This is the moving rod of an electric cylinder: it carries up to 10 kN, push or pull, from the piston to the tool. Heights are from its seat in the piston, where an M48 × 1.5 thread ends 18 mm up. A ball nut, 40 mm across, stands inside to 46 mm. Over the stroke and its overrun, and 3 mm more each way as the end buffers give, a 37.7 mm bush on the turning screw runs inside between 50 and 223 mm. The tool's stud screws in at 245 mm, with a plug M40 × 1.5 that ends 17 mm down, under a collar 43 × 3 mm. Outside, the rod runs in a dry 50 mm bush and a wiper, in dusty air, which touch it only below 225 mm. A spanner must hold it while tools are changed. 400 a year.

The rod must be hollow, hard outside and true. C45 tube gives the 38.1 mm bore ready made, with 0.2 mm round the running bush.

The lower end is opened to 41 mm for 48 mm, over the ball nut. Outside it is the M48 × 1.5 thread, with a run-out 45.8 mm across. That ring is the weakest section: 10,000 / 327 mm² = 31 MPa, low for C45.

The outside is ground to 49.92 mm and hard chromed by 0.02 mm a side, which gives f7 in the dry bush and a surface that dust doesn't score. A 1 mm chamfer at the top leads it through bush and wiper.

The upper end is threaded M40 × 1.5 under a 43 × 3 mm recess, so the stud's collar lies flush. Two flats, 46 mm across and 16 mm long, take the spanner. They end at 229 mm, above all that the seals touch, and leave 1.5 mm of wall at the recess.

The model, in build123d:

```python
"""Rod."""

import math
from build123d import *

EDGE = 0.5  # broken edges and lead-ins
LEAD_IN = 1  # where a seal or a thread enters
SLIP = 0.04  # off a spigot that slides into its bore
CHROME = 0.02  # the rod's plating
RELIEF_W = 3
RELIEF_DEPTH = 2.2
INNER_RELIEF_W = 4
INNER_RELIEF = 0.5
ROD_D = 50
ROD_L = 245
FLATS = 46
FLATS_L = 16
ROD_GROUND = ROD_D - SLIP - 2 * CHROME
ROD_BORE, ROD_THREAD, ROD_THREAD_L, NUT_ROOM_D, NUT_ROOM_L = 38.1, 48, 19, 41, 48  # 2 x 1/4 inch tube
PLUG_THREAD = 40
PLUG_ROOM = 24
COLLAR_D = 43
COLLAR_L = 3


def chamfered(points):
    """The corners of a half section with their chamfers worked in."""
    out = []
    for before, (d, z, *size), after in zip([points[-1], *points], points, [*points[1:], points[0]]):
        for other in (before, after) if size else ():
            share = size[0] / math.hypot((other[0] - d) / 2, other[1] - z)
            out.append((d + (other[0] - d) * share, z + (other[1] - z) * share))
        if not size:
            out.append((d, z))
    return out


def half_section(*points):
    with BuildSketch(Plane.XZ) as section:
        Polygon(*[(d / 2, z) for d, z in chamfered(points)], align=None)
    return section.sketch


shoulder, floor = ROD_THREAD_L + RELIEF_W, ROD_L - PLUG_ROOM
with BuildPart() as rod:
    revolve(half_section(
        (ROD_BORE, NUT_ROOM_L + LEAD_IN), (NUT_ROOM_D, NUT_ROOM_L - EDGE), (NUT_ROOM_D, 0),  # over the ball nut
        (ROD_THREAD, 0, LEAD_IN), (ROD_THREAD, ROD_THREAD_L),  # M48 x 1.5
        (ROD_THREAD - RELIEF_DEPTH, ROD_THREAD_L), (ROD_THREAD - RELIEF_DEPTH, shoulder), (ROD_GROUND, shoulder), (ROD_GROUND, ROD_L, LEAD_IN),
        (COLLAR_D, ROD_L), (COLLAR_D, ROD_L - COLLAR_L), (PLUG_THREAD, ROD_L - COLLAR_L), (PLUG_THREAD, floor + INNER_RELIEF_W),  # M40 x 1.5
        (PLUG_THREAD + INNER_RELIEF, floor + INNER_RELIEF_W), (PLUG_THREAD + INNER_RELIEF, floor), (ROD_BORE, floor)), Axis.Z)
    with Locations((0, 0, ROD_L)):  # a spanner holds the rod here while the tool is screwed on
        with PolarLocations(FLATS / 2, 2):
            Box(ROD_D, ROD_D, FLATS_L, align=(Align.MIN, Align.CENTER, Align.MAX), mode=Mode.SUBTRACT)

result = rod.part
```
